- Bolts one pole of a circuit breaker to the panel's bus and carries the joint's clamping force.
- Datum: front face of a 1.6 mm copper foot, hole 5.4 mm. The bus behind it is tapped No. 10-32 UNF.
- In front of the foot lie a retainer 0.3 mm thick, with two tongues 4.2 mm apart, and a conical washer: bore 5, outside 9.5, height 1.2 mm.
- The tongues must hold the screw captive, yet let it turn.
- While the breaker swings into place, retainer, washer and screw are drawn 6 mm forwards. The tip must then be clear of the bus.
- The case begins 11.8 mm in front of the foot. A cross-point driver comes through a 6.1 mm way in it.
- 600,000 a year, used indoors.

Length is caught between two needs. Washer, retainer and foot take 3.1 mm, and a 6 mm lift must free the tip, so anything over 9.1 mm would still touch the bus. I choose 8 mm: 4.9 mm enters the bus, about six turns, and the lifted tip clears it by 1.1 mm.

Under the head a neck 3.8 mm across and 2 mm long spans the washer and the tongues. It turns freely in their 4.2 mm gap, while the 4.83 mm thread cannot slip back through.

The head is 9.2 mm across, to cover nearly all of the 9.5 mm washer. At 3.5 mm high it stays 0.8 mm off the case when lifted. Its cross recess is 4.8 mm wide, within the 6.1 mm driver way.

Two cold-heading blows form head and recess; neck and thread are rolled. The 23MnB4 steel is hardened to carry the clamping load through the neck, then zinc plated.

CAD program (build123d, mm):

```python
"""Line screw. Z = 0 is the seat under its head, 1.5 mm in front of the foot's front face; +Z points forwards, to the driver."""

from math import cos, radians, sin
from build123d import *

def turned(point, angle, about=(0, 0)):
    """A point given from a pivot, after turning about that pivot."""
    c, s = cos(radians(angle)), sin(radians(angle))
    return (about[0] + c * point[0] - s * point[1], about[1] + s * point[0] + c * point[1])


SCREW_D = 4.83
SCREW_L = 8
SCREW_HEAD, SCREW_HEAD_H, SCREW_RIM = 9.2, 3.5, 1.2
NECK_D, NECK_L = 3.8, 2  # keeps the screw captive
CROSS, CROSS_W, CROSS_DEEP = 4.8, 1.2, 2.3


def outline(corners):
    """A face from corners (x, y), or (x, y, radius) where they are rounded."""
    with BuildSketch() as sketch:
        Polygon(*[c[:2] for c in corners], align=None)
        for x, y, radius in [c for c in corners if len(c) == 3]:
            fillet(sketch.vertices().sort_by_distance((x, y, 0))[0], radius)
    return sketch.face()


def dome(diameter, height, rim):
    """The half section of a domed head that stands on z = 0."""
    radius = (diameter**2 / 4 + (height - rim) ** 2) / (2 * (height - rim))
    with BuildSketch() as section:
        with BuildLine():
            Polyline((0, height), (0, 0), (diameter / 2, 0), (diameter / 2, rim))
            RadiusArc((0, height), (diameter / 2, rim), radius)
        make_face()
    return section.face()


CROSS_RECESS = [turned(p, a) for a in (0, 90, 180, 270) for p in ((CROSS / 2, -CROSS_W / 2), (CROSS / 2, CROSS_W / 2), (1.1, CROSS_W / 2), (CROSS_W / 2, 1.1))]

with BuildPart() as screw:
    with BuildSketch(Plane.XZ):
        add(dome(SCREW_HEAD, SCREW_HEAD_H, SCREW_RIM))
        add(outline([(0, 0), (0, -SCREW_L), (SCREW_D / 2 - 0.5, -SCREW_L), (SCREW_D / 2, 0.5 - SCREW_L), (SCREW_D / 2, -NECK_L), (NECK_D / 2, -NECK_L), (NECK_D / 2, 0)]))
    revolve(axis=Axis.Z)
    with BuildSketch(Plane.XY.offset(SCREW_HEAD_H)):
        add(outline(CROSS_RECESS))
    extrude(amount=CROSS_DEEP, both=True, mode=Mode.SUBTRACT)

result = screw.part
```
